Behind each thigh of a patient on a stepping tilt table swings a lever, which carries a sliding cuff. This part is the lever's face. Distances run from the hip shaft's axis toward the foot.

- It lies on a hub, 32 mm in diameter and 90 mm long, and on three ribs 10 mm thick, centred at 0 and 36 mm either side. Their tops are level with the hub's crest, and they end at 325 mm.
- The cuff's rail is 42 mm wide and lies on top, from 47.5 to 332.5 mm. It has M4 threads in its underside, 12 mm either side of centre, at 70, 150, 230 and 310 mm.
- The cuff's runner is 60 mm wide, with its underside 3.4 mm above the lever's face, and must be stopped at both ends of the rail.
- Peak torque is 400 Nm, with the cuff as far out as 325 mm.
- Skin and disinfectant touch it.
- 200 a year.

At 325 mm, 400 Nm is a push of 1.23 kN. At 150 mm from the shaft that leaves 215 Nm. A 6 mm plate 100 mm wide, of which two screw holes leave 91 mm there, would see 215,000 / (91 x 6² / 6) = 394 MPa by itself, over the yield of S355. So the plate is welded to the ribs and works as their top flange.

It is laser-cut flat, 359 mm long, and chromed after welding to give a hard face that wipes clean. It is 90 mm wide over the hub, 100 mm beyond it and 88 mm along the outer half. Left square, its cut edges would be too sharp for skin, so they are chamfered by 0.5 mm all round, above and below, before it is welded and chromed.

Eight 4.5 mm holes take the rail's screws from below. At 12 mm off centre, their heads fall between the ribs. Two M5 threads, one just past each end of the rail, hold cap screws whose heads, 5 mm high, stop the runner. They sit 26 mm off centre, in the path of the runner's edge and clear of the rail and the outer rib.

The model, in FreeCAD:

```python
"""Thigh lever. The hip shaft's axis is the x axis; the foot lies toward -y, and the cuff toward +z."""

import math
import FreeCAD as App
import Part
from FreeCAD import Vector

HIP_HUB_D = 32
LEVER_W = 100
LEVER_L = 345
LEVER_T = 6
LEVER_TOP = HIP_HUB_D / 2 + LEVER_T
CUFF_REACH = (95, 325)  # from the hip shaft. The cuff is strapped on 240 to 300 from the patient's hip, and slides 130 to 165 in a full step
CUFF_LEAD = 20  # of the cuff's middle beyond its runner's
CUFF_BLOCK_L = 55
CUFF_RAIL = (CUFF_LEAD - CUFF_REACH[1] - CUFF_BLOCK_L / 2, CUFF_LEAD - CUFF_REACH[0] + CUFF_BLOCK_L / 2)
CUFF_RAIL_SCREWS = [(x, sum(CUFF_RAIL) / 2 + y) for x in (-12, 12) for y in (-120, -40, 40, 120)]
CUFF_STOPS = [(26, CUFF_RAIL[0] - 4.25), (26, CUFF_RAIL[1] + 4.25)]
CLEAR = {3: 3.4, 4: 4.5, 5: 5.5, 6: 6.6, 8: 9}


def mirrored(half):
    """A symmetric run of corners, from its +x half."""
    return half + [(-c[0], *c[1:]) for c in reversed(half)]


def outline(corners, z):
    """Face at height z, bounded by lines and arcs through corners (x, y, radius)."""
    points = [Vector(x, y, z) for x, y, _ in corners]
    spans = []
    for k, here in enumerate(points):
        radius = corners[k][2]
        back = (points[k - 1] - here).normalize()
        on = (points[(k + 1) % len(points)] - here).normalize()
        half = back.getAngle(on) / 2
        spans.append((
            here + back * (radius / math.tan(half)),
            here + (back + on).normalize() * (radius / math.sin(half) - radius),
            here + on * (radius / math.tan(half)),
        ))
    edges = []
    for k, span in enumerate(spans):
        edges.append(Part.Arc(*span).toShape())
        edges.append(Part.LineSegment(span[-1], spans[(k + 1) % len(spans)][0]).toShape())
    return Part.Face(Part.Wire(edges))


def holes(diameter, spots):
    """Cylinders through the plate's thickness."""
    return [Part.makeCylinder(diameter / 2, LEVER_T, Vector(x, y, LEVER_TOP - LEVER_T)) for x, y in spots]


THIGH_HUB_L = 90
EDGE_BREAK = 0.5  # skin touches the plate's edges

profile = outline(mirrored([
    (THIGH_HUB_L / 2, 14, 3),
    (THIGH_HUB_L / 2, -20, 3),
    (LEVER_W / 2, -28, 3),
    (LEVER_W / 2, -150, 6),
    (LEVER_W / 2 - 6, -156, 2),
    (LEVER_W / 2 - 6, -LEVER_L, 12),
]), LEVER_TOP - LEVER_T)
plate = profile.extrude(Vector(0, 0, LEVER_T))
rims = [e for e in plate.Edges if e.BoundBox.ZLength < LEVER_T / 2]
plate = plate.makeChamfer(EDGE_BREAK, rims)

result = plate.cut(holes(CLEAR[4], CUFF_RAIL_SCREWS) + holes(5, CUFF_STOPS))
Part.show(result)
```
